Under a gimballed compass bowl hangs a piece that keeps it upright and also clamps the rubber diaphragm which lets the liquid expand. The bowl's underside lies 35.6 mm below the gimbal axes and is 162 mm across, with six M4 threads, 7 mm deep, on a 148 mm circle for M4 × 12 screws. The diaphragm, 136 mm across, sits in a recess there and is free inside 124 mm; it sags up to 13 mm in the middle, and the air below it must escape. Mass times depth below the axes should reach at least 150 kg·mm. Nothing may come further than 99 mm from the crossing of the axes. Shocks reach 3 g, the metal must be non-magnetic, and 100 are needed a year.

Depth counts as much as mass here, so the metal goes into a boss at the bottom, 90 mm across, and the whole is 51 mm high. Its lower corner, rounded by 4 mm, comes 96 mm from the axes' crossing, inside the 99 mm allowed.

In brass CC754S it weighs about 2.8 kg, with its centre 25 mm below its top face. That gives 2.8 × (35.6 + 25) = 170 kg·mm. I sand cast it under a riser, because the boss is heavy. The boss is drawn with straight sides, which would not draw from the sand, so the pattern has 2° of draft and 2 mm to spare, and I turn the casting all over to the drawn size, with the top face that clamps the rubber.

The top is hollowed to 124 mm across and 16 mm deep, 3 mm more than the sag. Three 4 mm vents lie 56 mm out, where the sagging rubber does not cover them.

The flange is 6 mm thick, so the M4 × 12 screws reach 6 mm into the bowl. Six of them press the diaphragm's rim evenly.

CAD program (OpenSCAD, mm):

```openscad
// Weight. z = 0 is its top face, on the bowl's underside, 35.6 below the gimbal axes; the boss points down.

$fn = 96;

CLEAR_4 = 4.5; // clearance hole
BOWL_R = 77;
BOWL_WALL = 4;
ROOM_R = 62;
ROOM_DEPTH = 16;
DIAPHRAGM_R = 68;
WEIGHT_R = 45;
WEIGHT_H = 51;
WEIGHT_FLANGE = 6;
WEIGHT_SCREWS = 6;
WEIGHT_SCREW_R = 74;
// near the rim, where the diaphragm cannot cover them
WEIGHT_VENTS = 3;
WEIGHT_VENT_D = 4;
WEIGHT_VENT_R = 56;

eps = 0.01;

function xy(row) = [row[0], row[1]];
function unit(v) = v / norm(v);

// The arc of the given radius that rounds corner p between its neighbours a and b.
function arc(a, p, b, radius) =
    let (
        u = unit(a - p),
        v = unit(b - p),
        half = acos(u * v) / 2,
        inward = unit(u + v),
        center = p + inward * radius / sin(half),
        middle = atan2(-inward[1], -inward[0]),
        swing = sign(u[0] * v[1] - u[1] * v[0]) * (90 - half),
        steps = ceil($fn * (180 - 2 * half) / 360)
    )
    [for (i = [0 : steps])
        let (angle = middle + swing * (1 - 2 * i / steps))
        center + radius * [cos(angle), sin(angle)]];

// The face within the rows, with its corners rounded.
module outline(rows) {
    n = len(rows);
    polygon([
        for (i = [0 : n - 1])
            let (p = xy(rows[i]), radius = rows[i][2])
            each radius > 0
                ? arc(xy(rows[(i + n - 1) % n]), p, xy(rows[(i + 1) % n]), radius)
                : [p]
    ]);
}

// A solid of revolution.
module turned(rows) {
    rotate_extrude($fn = 240)
        outline(rows, $fn = 96);
}

// Through holes, evenly spaced on a circle.
module holes(radius, start, count, d) {
    for (i = [0 : count - 1])
        rotate(start + i * 360 / count)
            translate([radius, 0, -WEIGHT_H - eps])
                cylinder(d = d, h = WEIGHT_H + 2 * eps);
}

WEIGHT_ROOM = [[ROOM_R, 0, 0], [ROOM_R, -6, 3], [ROOM_R / 2, -ROOM_DEPTH, 20], [0, -ROOM_DEPTH, 0]];
WEIGHT_UNDER = [[0, -WEIGHT_H, 0], [WEIGHT_R, -WEIGHT_H, 4], [WEIGHT_R, -18, 5], [DIAPHRAGM_R, -10, 3], [DIAPHRAGM_R, -WEIGHT_FLANGE, 1],
                [BOWL_R + BOWL_WALL, -WEIGHT_FLANGE, 0], [BOWL_R + BOWL_WALL, 0, 0]];

module weight() {
    difference() {
        turned(concat(WEIGHT_ROOM, WEIGHT_UNDER));
        holes(WEIGHT_VENT_R, 30, WEIGHT_VENTS, WEIGHT_VENT_D);
        holes(WEIGHT_SCREW_R, 0, WEIGHT_SCREWS, CLEAR_4);
    }
}

weight();
```
